All the cables of an underwater vehicle enter its electronics housing through this end plate, which faces 1.0 MPa of sea water. It needs 14 places for M10 x 1.5 fittings with hexagons 14 mm across flats, tightened by a socket, and a few spares; one, a potted tether that can't be turned, is held by a nut inside. The plate lies on a flange 114.3 mm across with an 88 mm opening, a face O-ring about 97.5 mm in mean diameter and six M3 threads on a 108 mm circle. The flange has a prying tab of its own, 2.8 mm proud of its rim and right behind the plate's. The owner must be able to pry the plate off the flange; 600 a year.

Eighteen ports fit inside the 88 mm opening: twelve on a 36.5 mm radius and six on 19 mm, turned so that neighbours are all about 19 mm apart. A 14 mm hexagon is 16.2 mm over its corners, so a thin socket still passes. Four ports are left as spares.

The plate is 10 mm of 6061-T6. Solid, it would see 1.24 x 1.0 x (44/10)² = 24 MPa in the middle. The holes leave 8.9 mm of each 18.9 mm pitch, which raises the mean stress between them to about 51 MPa, well under a yield of 240. The thickness also gives the M10 threads a full 10 mm.

Seventeen ports are tapped. The tether's is plain, 10.2 mm wide, so that its fitting slides in without twisting the cable.

The inner face stays flat for the O-ring. Outline, ports and six 3.4 mm screw holes are milled from plate, with a tab at the rim for prying. Then it is anodised.

Flush on the flange's equal tab, a plain tab would leave a blade no gap to enter. So the tab's inner face is milled back by 1.5 mm, in one straight cut that just touches the 114.3 mm circle. This opens a slot 2.8 mm deep in the middle for a screwdriver, clear of the O-ring.

CAD program (OpenSCAD, mm):

```openscad
// Electronics rear cap. Its inner face seals on the flange at z = 0, and its outside faces down, at z = -10.

$fn = 192;
eps = 0.01;

CLEAR = 3.4;  // clearance holes, M3
LEAD_IN = 0.5;
od = 114.3;
cap = 10;
circle_d = 108;
clock = 30;
tab = 28;
TAB_H = 2.8;
TAB_ROOT_R = 3.5;
PRY_SLOT = 1.5;  // between this tab and the flange's, for a screwdriver
PORT_D = 10;  // M10 x 1.5 penetrator ports; only the tether's is plain, with a nut inside
PLAIN_PORT_D = 10.2;
MAIN_PORT_RINGS = [[36.5, 12, 15], [19, 6, 30]];  // radius, count, first angle
TETHER_PORT = 13;

function polar(radius, angle) = radius * [cos(angle), sin(angle)];

MAIN_PORTS = [for (ring = MAIN_PORT_RINGS, k = [0 : ring[1] - 1])
    polar(ring[0], ring[2] + 360 / ring[1] * k)];

// The tab's slanted side, and the centre of the fillet at its root
side_a = [od / 2 - 10, tab / 2 + 8];
side_b = [od / 2 + 5, tab / 2 - 3];
along = (side_b - side_a) / norm(side_b - side_a);
outward = [-along[1], along[0]];
root_out = side_a * outward + TAB_ROOT_R;
root = outward * root_out + along * sqrt(pow(od / 2 + TAB_ROOT_R, 2) - pow(root_out, 2));

// A convex outline as a plate, with its lower edge chamfered
module plate() {
    hull() {
        translate([0, 0, LEAD_IN - cap])
            linear_extrude(cap - LEAD_IN) children();
        translate([0, 0, -cap])
            linear_extrude(cap) offset(delta = -LEAD_IN) children();
    }
}

module tab_root() {
    reach = 2 * TAB_ROOT_R;
    difference() {
        translate([0, 0, -cap])
            linear_extrude(cap)
                polygon([root, root - reach * root / norm(root), root - reach * outward]);
        translate([root[0], root[1], -cap - eps]) {
            cylinder(r = TAB_ROOT_R, h = cap + 2 * eps);
            cylinder(r1 = TAB_ROOT_R + LEAD_IN + eps, r2 = TAB_ROOT_R, h = LEAD_IN + eps);
        }
    }
}

// The tube's circle, with a tab to pry the cap off by
module rim() {
    plate() circle(d = od);
    plate() intersection() {
        circle(r = od / 2 + TAB_H);
        polygon([side_a, side_b, [side_b[0], -side_b[1]], [side_a[0], -side_a[1]]]);
    }
    for (s = [0, 1])
        mirror([0, s, 0]) tab_root();
}

difference() {
    rim();

    // the tab's inner face is milled back, outside the tube's circle
    translate([od / 2, -tab, -PRY_SLOT])
        cube([2 * TAB_H, 2 * tab, PRY_SLOT + eps]);

    for (k = [0 : 5])
        rotate([0, 0, clock + 60 * k])
            translate([circle_d / 2, 0, -cap - eps])
                cylinder(d = CLEAR, h = cap + 2 * eps);

    for (i = [0 : len(MAIN_PORTS) - 1])
        translate([MAIN_PORTS[i][0], MAIN_PORTS[i][1], -cap - eps])
            cylinder(d = i == TETHER_PORT ? PLAIN_PORT_D : PORT_D, h = cap + 2 * eps);
}
```
